- Pedestal of a bench polishing motor: carries the motor, controls and electronics. 20,000 a year.
- Datum: bench level under the centre; x right, y back, z up.
- Motor: tube 69.85 mm across, axis along x at z = 103, held from below by M4 screws at x = ±17. Leads leave at x = 30; earth screw at x = 0.
- Four feet, 8 mm high, on M4 screws at (±62, ±52.5). They also clamp a 144 x 123 x 3.04 mm closing plate, whose front edge has a 6 mm wide notch for each bench screw.
- Circuit board: M3 screws at (±47, -11) and (±47, 23), seats facing down at z = 37.
- Speed control: 7 mm bush at (0, -47, 42), pointing forward and 24° up, with a locating tab 7.8 mm to its right; a lamp 37 mm to each side.
- Rocker switch: 13 x 19.8 mm cut-out at (-62, -30, 49), for a 2 mm wall.
- Rear, pointing 30° up: M16 cord gland at (20, 54.5, 38), 10 mm breaker neck at (-26, 39.5, 64).
- Two bench screws, driven from above.
- Protective earth: M4 screws at (±60, 22), seats facing down at z = 19. The right one takes the cord's earth, the left one the bonding wires of the tube and the closing plate.
- Load: 20 N on a spindle at x = 168.

Saddle, sloped panel, switch boss and screw bosses all belong to one body, and 20,000 a year pays for a die. I choose A380 aluminium, pressure die cast with the open side down, then drilled, tapped and powder coated. The tapped holes and the two earth seats are masked from the powder, so that the earth lugs meet bare metal.

- Walls are 2.5 mm, with 2.9 mm in the flanks, 3.7 mm in the raised pad round the speed control and 6 mm in the saddle's two flat rims, and have 2° of draft. One core forms the whole hollow, its bosses and the switch cut-out.
- The switch wall is thinned to 2 mm where the barbs snap in.
- Holes in the sloped faces are drilled, because they don't lie along the die's pull.
- The foot is 150 x 129 mm, to spread the feet; four side pads add 0.7 mm at each end. Above it the flanks sweep in at a 70 mm radius to a saddle about 82 mm wide, which leaves room for hands beside the motor.
- The saddle rises to z = 82, so it cradles the tube well above its lowest point at z = 68.
- The bench holes stand in the front ledge at (±52.5, -59.5), where a screwdriver reaches them from above.

The model, in FreeCAD:

```python
"""Base."""

from math import radians, tan
import FreeCAD as App
import Part
from FreeCAD import Vector

BASE_L, BASE_D, BASE_R = 150, 129, 3.5
RIM_Z, LEDGE_Z, SADDLE_Z, AXIS_Z = 8, 25, 82, 103
WALL, DRAFT = 2.5, 2  # hollow casting
FLANK_X, FLANK_Z, FLANK_R = 111, 83.5, 70
PANEL_Y, PANEL_TILT = -54.5, 24
REAR_Y, REAR_TILT = 62, 30
PAD_W, PAD_H = 54, 1.2
BOSS_X, BOSS_FRONT, BOSS_REAR, BOSS_Z, BOSS_TILT = -45, -44.5, -13.5, 49, 13
SIDE_PAD_Y, SIDE_PAD_W, SIDE_PAD_H = 41, 11, 18.5
BENCH_HOLES, BENCH_D = [(-52.5, -59.5), (52.5, -59.5)], 4.5  # each bench screw takes a spacer as tall as the feet
FEET = [(x, y) for x in (-62, 62) for y in (-52.5, 52.5)]
MOUNT_X, MOUNT_Z, LEAD_X, TUBE_EARTH_X = 17, 63.5, 30, 0  # motor screws, lead hole and the tube's earth screw
EARTHS = [(60, 22, 19), (-60, 22, 19)]
GLAND_AT = (20, 15)
GLAND_D = 16
BREAKER_AT = (-26, 45)
BREAKER_D = 10
COVER_T = 3.04
COVER_TOP = RIM_Z + COVER_T
SCREW_HOLE = 4.5
KNOB_S = 19
POT_HOLE = 7.5
POT_TAB = 7.8
LED_X, LED_HOLE = 37, 4.5
SWITCH_AT, SWITCH_HOLE, SWITCH_WALL = (-62, -30), (13, 19.8), 2  # cut-out of a 21 x 15 rocker for a panel of 2 to 3
BOARD_Y = 6
BOARD_Z = 37
BOARD_HOLES = [(x, y) for x in (-47, 47) for y in (-17, 17)]
TUBE_D = 69.85


def located(x, y, z, tilt=0):
    """A placement at a point, tilted about x."""
    return App.Placement(Vector(x, y, z), App.Rotation(Vector(1, 0, 0), tilt))


PANEL = located(0, PANEL_Y, LEDGE_Z, 90 - PANEL_TILT)
REAR = located(0, REAR_Y, LEDGE_Z, REAR_TILT - 90) * App.Placement(Vector(0, 0, 0), App.Rotation(Vector(0, 0, 1), 180))
DIAL = PANEL * located(0, KNOB_S, 0)
BOARD = located(0, BOARD_Y, BOARD_Z, 180)
GLAND, BREAKER = (REAR * located(-x, s, 0) for x, s in (GLAND_AT, BREAKER_AT))
BASE_TAPPED = [*[(located(x, y, COVER_TOP, 180), 3.3, 10, 4, 8) for x, y in FEET],
               *[(located(x, y, z, 180), 3.3, 11.5, 4, 9.8) for x, y, z in EARTHS],
               *[(BOARD * located(x, y, 0), 2.5, 9, 3, 7.5) for x, y in BOARD_HOLES]]
BASE_DRILLED = [(DIAL * located(0, 0, PAD_H), POT_HOLE), (DIAL * located(POT_TAB, 0, PAD_H), 3),
                (GLAND, GLAND_D + 0.5), (BREAKER, BREAKER_D + 0.2),
                *[(DIAL * located(x, 0, 0), LED_HOLE) for x in (-LED_X, LED_X)]]


def moved(shape, place):
    """The shape, put at a placement."""
    shape.Placement = place
    return shape


def outline(x, y, z, length, width, r):
    """A rectangle centred on a point, with round corners if r is not 0."""
    a, b = length / 2 - r, width / 2 - r
    if not r:
        return Part.makePolygon([Vector(x + i * a, y + j * b, z) for i, j in ((1, 1), (-1, 1), (-1, -1), (1, -1), (1, 1))])
    arcs = [Part.makeCircle(r, Vector(x + i * a, y + j * b, z), Vector(0, 0, 1), start, start + 90)
            for i, j, start in ((1, 1, 0), (-1, 1, 90), (-1, -1, 180), (1, -1, 270))]
    edges = []
    for arc, following in zip(arcs, arcs[1:] + arcs[:1]):
        side = Part.makeLine(arc.valueAt(arc.LastParameter), following.valueAt(following.FirstParameter))
        edges += [arc, side]
    return Part.Wire(edges)


def drafted(x, y, z, length, width, h, draft, r=0):
    """A block standing on a point, narrower upward by the draft."""
    d = h * tan(radians(draft))
    bottom = outline(x, y, z, length, width, r)
    top = outline(x, y, z + h, length - 2 * d, width - 2 * d, r - d if r else 0)
    return Part.makeLoft([bottom, top], True, True)


def post(d, h, draft):
    """A round boss or core pin standing on z = 0; it widens upward if the draft is positive."""
    return Part.makeCone(d / 2, d / 2 + h * tan(radians(draft)), h)


def blind_hole(drill, depth, wide, wide_depth):
    """A drilled hole going down from z = 0, tapped or reamed for part of its depth."""
    points = [(0, 0), (0, -depth - 0.3 * drill), (drill / 2, -depth), (drill / 2, -wide_depth), (wide / 2, -wide_depth), (wide / 2, 0), (0, 0)]
    profile = Part.Face(Part.makePolygon([Vector(r, 0, z) for r, z in points]))
    return profile.revolve(Vector(0, 0, 0), Vector(0, 0, 1), 360)


def beyond(place, inset):
    """All the material outside a sloping face that is moved inward by inset."""
    return moved(Part.makeBox(500, 500, 300, Vector(-250, -250, -inset)), place)


def pedestal(inset):
    """Skirt, swept pedestal and switch boss, smaller all round by inset."""
    ledge, top = LEDGE_Z - inset, SADDLE_Z - 2.4 * inset
    hump = Part.makeBox(BASE_L, 2 * BASE_D, top - ledge, Vector(-BASE_L / 2, -BASE_D, ledge))
    for x in (-FLANK_X, FLANK_X):
        flank = Part.makeCylinder(FLANK_R + 1.15 * inset, 2 * BASE_D, Vector(x, -BASE_D, FLANK_Z), Vector(0, 1, 0))
        hump = hump.cut(flank)
    hump = hump.cut(beyond(PANEL, inset)).cut(beyond(REAR, inset))
    hump = hump.makeFillet(2.5 - 0.4 * inset, [e for e in hump.Edges if isinstance(e.Curve, Part.Ellipse)])

    boss_slope = located(0, BOSS_REAR, BOSS_Z, BOSS_TILT - 90)
    boss_l = BASE_L / 2 + BOSS_X - inset
    boss = drafted(inset - BASE_L / 2 + boss_l / 2, BOSS_FRONT + inset + 25, RIM_Z,
                   boss_l, 50, BOSS_Z - RIM_Z - inset, DRAFT)
    boss = boss.cut(beyond(boss_slope, inset))
    boss = boss.makeFillet(1.2, [e for e in boss.Edges if e.CenterOfMass.z > RIM_Z + 0.1])

    body = drafted(0, 0, RIM_Z, BASE_L - 2 * inset, BASE_D - 2 * inset, ledge - RIM_Z, DRAFT, BASE_R - 0.6 * inset)
    body = body.makeFillet(0.6 if inset else 1, [e for e in body.Edges if e.CenterOfMass.z > ledge - 0.1])
    body = body.fuse(hump).removeSplitter().fuse(boss).removeSplitter()
    if not inset:
        pad = moved(drafted(0, 31, -0.5, PAD_W + 1, 72, PAD_H + 0.5, 45), PANEL)
        body = body.fuse(pad).removeSplitter().cut(beyond(located(0, 0, top), 0)).removeSplitter()
        foot = [e for e in body.Edges
                if not e.Degenerated
                and PANEL_Y - 2 < e.CenterOfMass.y < PANEL_Y + 1
                and abs(e.CenterOfMass.z - ledge) < 0.1
                and isinstance(e.Curve, Part.Line) and abs(e.Curve.Direction.x) > 0.9999]
        body = body.makeFillet(1.2, foot)
    tube = Part.makeCylinder(TUBE_D / 2 + inset, BASE_L, Vector(-BASE_L / 2, 0, AXIS_Z), Vector(1, 0, 0))
    return body.cut(tube)


def base_outside():
    outside = pedestal(0)
    for x in (-1, 1):
        for y in (-SIDE_PAD_Y, SIDE_PAD_Y):
            outside = outside.fuse(drafted(x * (BASE_L - 2.6) / 2, y, RIM_Z, 4, SIDE_PAD_W, SIDE_PAD_H, 1, 1.2))
    return outside.removeSplitter()


def base_room():
    """The hollow of the casting, with its bosses and cored holes."""
    bench = [located(x, y, COVER_TOP) for x, y in BENCH_HOLES]
    mounts = [located(x, 0, MOUNT_Z) for x in (-MOUNT_X, MOUNT_X)]
    tapped = [(located(*place.Base), drill, depth, thread) for place, drill, depth, thread, _ in BASE_TAPPED]
    bosses = [*(moved(post(2 * thread + 0.5, 30, 1.5), at) for at, _, _, thread in tapped),
              *(moved(post(9.4, LEDGE_Z, 1.5), at) for at in bench),
              *(moved(post(10, 5, 5), at) for at in mounts)]
    cores = [*(moved(post(drill - 0.1, depth - 2, -DRAFT), at) for at, drill, depth, _ in tapped),
             *(moved(post(BENCH_D + 1, LEDGE_Z - COVER_TOP + 1, -2), at) for at in bench),
             *(moved(post(SCREW_HOLE + 1, 6, -4), at) for at in mounts),
             *(moved(post(13, 7, -4), located(x, 0, MOUNT_Z)) for x in (LEAD_X, TUBE_EARTH_X))]
    room = pedestal(WALL)
    for boss in bosses:
        room = room.cut(boss)
    for core in cores:
        room = room.fuse(core)

    # room for the switch's barbs
    barbs = drafted(*SWITCH_AT, BOSS_Z - SWITCH_WALL - 3, 8, 21.3, 3, DRAFT)
    depth = WALL + 1.5
    flare = depth * tan(radians(DRAFT))
    cutout = drafted(*SWITCH_AT, BOSS_Z + 1 - depth,
                     SWITCH_HOLE[0] + 2 * flare, SWITCH_HOLE[1] + 2 * flare, depth, DRAFT)
    return room.fuse(barbs).fuse(cutout).removeSplitter()


base = base_outside().cut(base_room())
for place, *sizes in BASE_TAPPED:
    base = base.cut(moved(blind_hole(*sizes), place))
for place, d in BASE_DRILLED:
    base = base.cut(moved(Part.makeCylinder(d / 2, 10), place * located(0, 0, -6)))

result = base.removeSplitter()
Part.show(result)
```
